- Holds one side screw of a removable plastic cover on a display figure.
- Stands upright on a flat 10 mm steel deck, and stays there for good.
- Screw: M5 x 20, horizontal, its axis 29 mm above the deck, driven from outside.
- The cover's round boss, 14 mm across, bears on the outer face. Screw head to face is 15 mm of plastic.
- Load: allow a 150 N hand push on the cover, all at this one screw.
- Covers come off for service, so the thread is used again and again.
- Outdoors, in rain; 80 a year.

A screw 20 mm long with 15 mm of plastic under its head leaves 5 mm for thread. So the tab is 5 mm S355 plate, tapped M5 right through: one diameter of steel thread, which stands repeated use better than plastic would.

It is laser-cut, 18 mm wide and 40 mm high. The width gives the 14 mm boss a full seat with 2 mm to spare each side. A 150 N push at 29 mm height bends the foot by 4.35 N m; over a section modulus of 75 mm³ that is 58 MPa.

The foot is square for a straight weld on the deck, and the top corners are rounded to 6 mm. I tap the hole after welding, to keep the thread clean. Against the rain, the tab is then painted together with the deck, with a screw in the hole to keep paint out of the thread.

CAD program (build123d, mm):

```python
"""Cover tab, drawn lying flat: y runs up from the deck, z through the thickness."""

from collections import namedtuple
from build123d import *

THIN = 5
LEAD_IN = 0.5
ROOT_Z = 300  # a reference level above the floor, 4 mm below the deck's top
DECK_TOP = ROOT_Z + 4
COVER_TAB = (18, 40)
COVER_SCREW_Z = 333
Bore = namedtuple("Bore", "at along d depth kind")  # kind: "drill", "tap" or "ream"


def through(points, d, thick, kind="drill"):
    return [Bore((x, y, thick), (0, 0, -1), d, thick, kind) for x, y in points]


def bored(holes):
    mouths = [Solid.make_cone(h.d / 2 + LEAD_IN, h.d / 2, LEAD_IN, Plane(h.at, z_dir=h.along)) for h in holes if h.kind == "ream"]
    return [*(Solid.make_cylinder(h.d / 2, h.depth, Plane(h.at, z_dir=h.along)) for h in holes), *mouths]


def plate(outline, thick, holes=()):
    with BuildPart() as flat:
        extrude(outline, thick, dir=(0, 0, 1))
        if holes:
            add(bored(holes), mode=Mode.SUBTRACT)
    return flat.part


COVER_TAB_HOLES = through([(0, COVER_SCREW_Z - DECK_TOP)], 5, THIN, "tap")

with BuildSketch() as outline:
    Rectangle(*COVER_TAB, align=(Align.CENTER, Align.MIN))
    fillet(outline.vertices().group_by(Axis.Y)[-1], 6)

result = plate(outline.sketch, THIN, COVER_TAB_HOLES)
```
